Guide a 4 mm brake pin that drops 3 mm into a spinning star wheel in a robot joint, and take the sideways blow, up to 1,700 N, so that the solenoid above doesn't. Take the pin's axis as origin, x pointing away from the motor shaft, and heights from the mounting plate. The wheel is 2 mm thick, reaches to x = 2 and has its top at 3.5 mm; the lifted pin ends at 4 mm. The plate has two M3 threads at x = 6.5, y = ±9, and the solenoid's flange sits on top, held by the same screws. The pin must never stick, without service. 36,000 a year.

The blow lands at wheel height, so the bore should begin as close above the wheel as possible. I let a nose reach over the wheel with its underside at 4 mm, 0.5 mm clear. The pin then overhangs only 1.5 mm to the middle of a 2 mm thick wheel.

The foot starts at x = 3, 1 mm outside the wheel's tips, and carries both screw holes. Foot and nose share a flat top at 7.5 mm for the solenoid. The bore is 4.02 mm and 3.5 mm long, with about 3.5 mm of wall round it. The blow passes 6.5 mm beside the line of the two M3 screws. If they take it all in shear, with this twist, they see about 210 MPa.

The bore is this tight to keep the blow off the solenoid. With 0.05 mm of play over 3.5 mm, the dropped pin would lean 0.175 mm off centre at the top of its plunger, 18 mm up, and 0.33 mm at the stem's exit, 29 mm up. A solenoid with 0.1 mm of room at both would then take between 100 N (1,700 × 1.5 / 25) and 180 N (1,700 × 1.5 / 14). So the bore is sized to between 4.01 and 4.02 mm, and I ask the solenoid's designer for a pin ground to 4 h6. Their play is then 0.028 mm at most, and the lean 0.10 mm at the plunger and 0.19 mm at the stem's exit.

I also ask for 0.2 mm of room all round the plunger and 0.3 mm round the stem, which leaves 0.10 and 0.11 mm for centring. The screws can't centre the solenoid that well. Their 3.4 mm holes in guide and flange let it sit up to 0.4 mm off the bore, and by friction they hold only about 700 N (2 × 2,300 × 0.15), so the blow can shift the guide under the solenoid. The flange has the guide's outline, so I ask for four lugs on it, bent 2 mm down over the two ends of the foot, its back and the tip of the nose. They must keep the solenoid's bores within 0.1 mm of the guide's, and they end 2 mm above the wheel.

All outlines run along one direction with a single step below, which suits pressing and sintering on two lower punches. The bore is sized afterwards. The pores hold oil, so the pin stays lubricated without service.

The part in OpenSCAD (millimetres):

```openscad
// Brake pin guide.

$fn = 96;

PIN_D = 4;
PIN_LIFT = 4;
PIN_PLAY = 0.02;  // on the diameter; with more, the pin leans on the solenoid
GUIDE_H = 7.5;
GUIDE_D = 11;
FOOT_X = 6.5;
FOOT_Y = 9;
FOOT_W = 7;
FOOT_HOLE_D = 3.4;  // clearance for M3
FOOT_HOLES = [[FOOT_X, FOOT_Y], [FOOT_X, -FOOT_Y]];
eps = 0.01;

// The foot, outside the star wheel's sweep.
module foot_outline() {
    hull()
        for (p = FOOT_HOLES)
            translate(p) circle(d = FOOT_W);
}

// The nose that reaches over the wheel.
module nose_outline() {
    circle(d = GUIDE_D);
    translate([0, -GUIDE_D / 2]) square([FOOT_X, GUIDE_D]);
}

module pin_guide() {
    difference() {
        union() {
            linear_extrude(GUIDE_H) foot_outline();
            translate([0, 0, PIN_LIFT])
                linear_extrude(GUIDE_H - PIN_LIFT) nose_outline();
        }
        translate([0, 0, -eps])
            cylinder(d = PIN_D + PIN_PLAY, h = GUIDE_H + 2 * eps);
        for (p = FOOT_HOLES)
            translate([p[0], p[1], -eps])
                cylinder(d = FOOT_HOLE_D, h = GUIDE_H + 2 * eps);
    }
}

pin_guide();
```
